Photographers fix their camera to a gimbal's tray with this screw, by hand, and it must not get lost when the camera is off. Heights are from the tray's deck. The tray is 9 mm thick there, tapped 1/4-20 UNC from the deck down to 6.5 mm, and below that counterbored 8.4 mm wide. The tip may stand 4.5 mm above the deck when tight, to ISO 1222. Fingers give about 0.5 N m. The pitch axis lies 25.7 mm above the deck and up to 15.2 mm ahead of the screw, and everything has to swing inside 53 mm of it. We build 500 gimbals a year, one screw in each.

To be captive, the screw has only 4.2 mm of thread, on a neck of 4.5 mm diameter. The thread is run right through the tray's and comes out above the deck; the neck then turns freely in the tapped hole, and the screw comes out only if it is unscrewed on purpose.

With the tray's thread out of action, something else must take the pull. That is a collar, 8.2 mm across and 2 mm thick, bearing at the bottom of the counterbore. At 0.5 N m the pull is about 0.5 / (0.2 × 0.00635) = 390 N, and 21 mm² of contact sees 19 MPa.

The head is 19 mm across and 3.2 mm thick, and hangs 3.2 mm below the tray so that fingers can get round it. Its rim swings at 48 mm from the pitch axis. 0.5 N m on 19 mm takes 26 N along the rim from each of two fingers, and on smooth chrome, at a friction of 0.3, that would be a pinch of 88 N, which many hands don't have. So the rim has a straight knurl of 0.8 mm pitch, 0.35 mm deep and 19 mm across its crests, cut before the chrome. Skin sinks in between the teeth and bears on their flanks; if I count that as a friction of only 0.6, the pinch is 88 × 0.3 / 0.6 = 44 N. All of it is turned from brass bar in one chucking and chromed.

The model, in build123d:

```python
"""Camera screw. Captive: its thread runs right through the tray's, and then draws the camera down against the collar.

Z runs up from the head's underside; the tray's deck is at Z = 15.4 when the screw is tight.
"""

import math
from build123d import *

CAMERA_THREAD = 6.35
LEAD_IN = 0.4                            # chamfer on the head's lower rim, in which the knurl runs out
COLLAR_SEAT = 6.5
KNOB_D, KNOB_T, KNOB_NECK_D, KNOB_NECK, KNOB_THREAD = 19, 3.2, 4.5, 12.5, 4.2
KNOB_BEVEL = 0.7
KNURL_PITCH, KNURL_DEPTH = 0.8, 0.35     # straight, with 90 degree grooves; KNOB_D is across its crests
KNOB_PROUD, KNOB_TIP_LEAD = 4.5, 0.8     # the tip above the deck when tight, to ISO 1222, and its chamfer
COLLAR_D, COLLAR_T = 8.2, 2


def flat(corners, radius=0, rounded=None):
    """A face through these corners; those in `rounded`, or all, get the radius."""
    with BuildSketch(mode=Mode.PRIVATE) as face:
        area = sum(a[0] * b[1] - a[1] * b[0] for a, b in zip(corners, corners[1:] + corners[:1]))
        Polygon(*(corners if area > 0 else corners[::-1]), align=None)
        if radius:
            fillet([v for v in face.vertices() if rounded is None or any(math.dist((v.X, v.Y), c) < 0.01 for c in rounded)], radius)
    return face.sketch


def turned(profile):
    """The section (radius, height) of a piece that is revolved about Z."""
    return Plane.XZ * flat(profile)


neck_top, lead = KNOB_T + KNOB_NECK, KNOB_TIP_LEAD
tip = neck_top + KNOB_THREAD
collar = tip - KNOB_PROUD - COLLAR_SEAT
with BuildPart() as screw:
    revolve(turned([
        (0, 0), (KNOB_D / 2 - LEAD_IN, 0), (KNOB_D / 2, LEAD_IN), (KNOB_D / 2, KNOB_T - KNOB_BEVEL), (KNOB_D / 2 - KNOB_BEVEL, KNOB_T),
        (KNOB_NECK_D / 2, KNOB_T), (KNOB_NECK_D / 2, collar - COLLAR_T), (COLLAR_D / 2, collar - COLLAR_T), (COLLAR_D / 2, collar),
        (KNOB_NECK_D / 2, collar), (KNOB_NECK_D / 2, neck_top), (CAMERA_THREAD / 2, neck_top),
        (CAMERA_THREAD / 2, tip - lead), (CAMERA_THREAD / 2 - lead, tip), (0, tip)]), Axis.Z)
    # the knurl: each groove is the inner corner of a square bar that stands on the rim
    with PolarLocations(KNOB_D / 2, round(math.pi * KNOB_D / KNURL_PITCH)):
        Box(KNURL_DEPTH * math.sqrt(2), KNURL_DEPTH * math.sqrt(2), KNOB_T, rotation=(0, 0, 45),
            align=(Align.CENTER, Align.CENTER, Align.MIN), mode=Mode.SUBTRACT)

result = screw.part
```
